- It carries a child's left foot inside an ordinary sneaker, and passes the load up to a leg brace.
- Datum: the shoe's floor under the ankle, beneath the shoe's own insole; x outward, y backward, z up.
- Shoe's inside: x = −32 to 40 at the ankle, with the heel's end at y = 55.5. The ball of the foot, from y = −75 forward, must stay free to bend.
- The ankle bone reaches x = 31. A 3 mm pad goes in front of it.
- The brace's leg ends in a lap 25 mm wide, from z = 50 to 80, with its inner face at x = 38.5. It has four 4.1 mm holes at y = ±6.5, z = 56 and 72.
- Nothing hard may stand out toward the foot.
- Loads: 27 N m fore and aft about the ankle; 50 N sideways. 300,000 strides a year.
- Sweat. 30 a year.

Sole and upright are one thin angle, so I cut it by laser from 2.5 mm 7075 sheet and bend it once. At this volume that avoids both a mould and milling from a thick block. It is anodised against sweat.

The upright's inner face stands at x = 36, which leaves 5 mm to the ankle bone for the pad. It is 80 mm high, tapers from 31 mm wide at the flange to 27 mm at its top, and bends in its own plane: 27,000 / 350 mm³ is 77 MPa just below the holes, where it is 29 mm wide. Through the two lower holes and their countersinks about 270 mm³ is left, which makes 100 MPa. Near the sole it widens into a flange 90 mm long, which spreads the load along the bend. The bend's inside radius is 10 mm, four times the thickness, which is still too tight for this alloy at full hardness, so it is bent soft and hardened afterwards.

The sole is 124 mm long and ends at y = −69, behind the ball. The four holes are countersunk from the foot's side, so rivet heads lie flush. The inner corner behind the flange is the most stressed place, and needs a fatigue test.

The part in build123d (millimetres):

```python
"""Left footplate."""

from functools import cache
from math import asin, atan2, copysign, cos, dist, pi, sin
from build123d import *

LEFT, RIGHT = SIDES = (1, -1)
RIVET_D = 4
FOOT_T, FOOT_BEND, FOOT_SIDE, FOOT_FLANGE_Y, FOOT_FLANGE_H, UPRIGHT_W, UPRIGHT_H = 2.5, 10, 36, (-62, 28), 28, 27, 80
FOOTPLATE = [(16, FOOT_FLANGE_Y[1], 9.5), (16, 55, 16), (-19, 55, 18), (-19, 5, 50), (-11, -30, 50),
             (-21, -74, 14)]  # from the cove behind the flange round heel, inner edge and front: x, y, radius
FOOT_RIVETS, RIVET_SINK = [(y, z) for y in (-6.5, 6.5) for z in (56, 72)], 7  # flush toward the foot


def rounded(corners):
    """A polygon through (u, v, radius) corners."""
    with BuildSketch() as outline:
        Polygon(*[c[:2] for c in corners], align=None)
        for u, v, r in corners:
            if r:
                fillet(outline.vertices().sort_by_distance((u, v, 0))[0], r)
    return outline.sketch


def runs(path):
    """The straights of a strip that passes round circles (x, y, radius; negative clockwise, 0 at its ends): from, to, heading."""
    straights = []
    for (x0, y0, r0), (x1, y1, r1) in zip(path, path[1:]):
        way = atan2(y1 - y0, x1 - x0) - asin((r1 - r0) / dist((x0, y0), (x1, y1)))
        straights.append(((x0 + r0 * sin(way), y0 - r0 * cos(way)), (x1 + r1 * sin(way), y1 - r1 * cos(way)), way))
    return straights


def wrap(before, after, r):
    """The signed angle through which a strip turns between two straights."""
    return copysign((copysign(1, r) * (after[2] - before[2])) % (2 * pi), r)


def strip(path, thickness):
    """The edge view of such a strip."""
    straights = runs(path)
    with BuildSketch() as view:
        with BuildLine():
            ends = []
            for off in (thickness / 2, -thickness / 2):
                lines = [[(x + off * sin(way), y - off * cos(way)) for x, y in (a, b)] for a, b, way in straights]
                for line in lines:
                    Line(*line)
                for k, (x, y, r) in enumerate(path[1:-1]):
                    way = straights[k][2] + wrap(straights[k], straights[k + 1], r) / 2
                    ThreePointArc(lines[k][1], (x + (r + off) * sin(way), y - (r + off) * cos(way)), lines[k + 1][0])
                ends.append((lines[0][0], lines[-1][1]))
            for pair in zip(*ends):
                Line(*pair)
        make_face()
    return view.sketch


def facing(origin, way, x_dir=None):
    return Location(Plane(origin=origin, x_dir=x_dir, z_dir=way))


def foot_angle():
    """The footplate's bent section, drawn out along the foot."""
    bend = (FOOT_SIDE - FOOT_BEND, FOOT_T + FOOT_BEND, FOOT_BEND + FOOT_T / 2)
    with BuildPart() as angle:
        extrude(Plane.XZ * strip([(-FOOT_SIDE, bend[1] - bend[2], 0), bend, (bend[0] + bend[2], UPRIGHT_H, 0)], FOOT_T), 100, both=True)
    return angle.part


def foot_corners():
    """The footplate's sole (x, y, radius) and its flange with the upright (y, z, radius), each from one end of the bend to the other."""
    (front, back), edge, root, w = FOOT_FLANGE_Y, FOOT_SIDE - FOOT_BEND, FOOT_T + FOOT_BEND, UPRIGHT_W / 2
    return ([(edge, back, 0), *FOOTPLATE, (edge, front, 0)],
            [(front, root, 0), (front, root + 5, 5), (-w - 2, FOOT_FLANGE_H, 14), (-w, UPRIGHT_H, 5), (w, UPRIGHT_H, 5), (w + 2, FOOT_FLANGE_H, 20),
             (back, root + 5, 5), (back, root, 0)])


@cache
def make_footplate(side):
    """It lies under the sneaker's own insole."""
    if side == RIGHT:
        return mirror(make_footplate(LEFT), Plane.YZ)
    sole, flange = foot_corners()
    with BuildPart() as plate:
        extrude(rounded(sole), FOOT_T, dir=(0, 0, 1))
        extrude(Plane.YZ.offset(FOOT_SIDE - FOOT_BEND) * rounded([(FOOT_FLANGE_Y[0], 0, 0), *flange[1:-1], (FOOT_FLANGE_Y[1], 0, 0)]),
                FOOT_BEND + FOOT_T, dir=(1, 0, 0))
        add(foot_angle(), mode=Mode.INTERSECT)
        with Locations(*[facing((FOOT_SIDE, y, z), (-1, 0, 0)) for y, z in FOOT_RIVETS]):
            CounterSinkHole(RIVET_D / 2 + 0.05, RIVET_SINK / 2, FOOT_T, counter_sink_angle=90)
    return plate.part


result = make_footplate(LEFT)
```
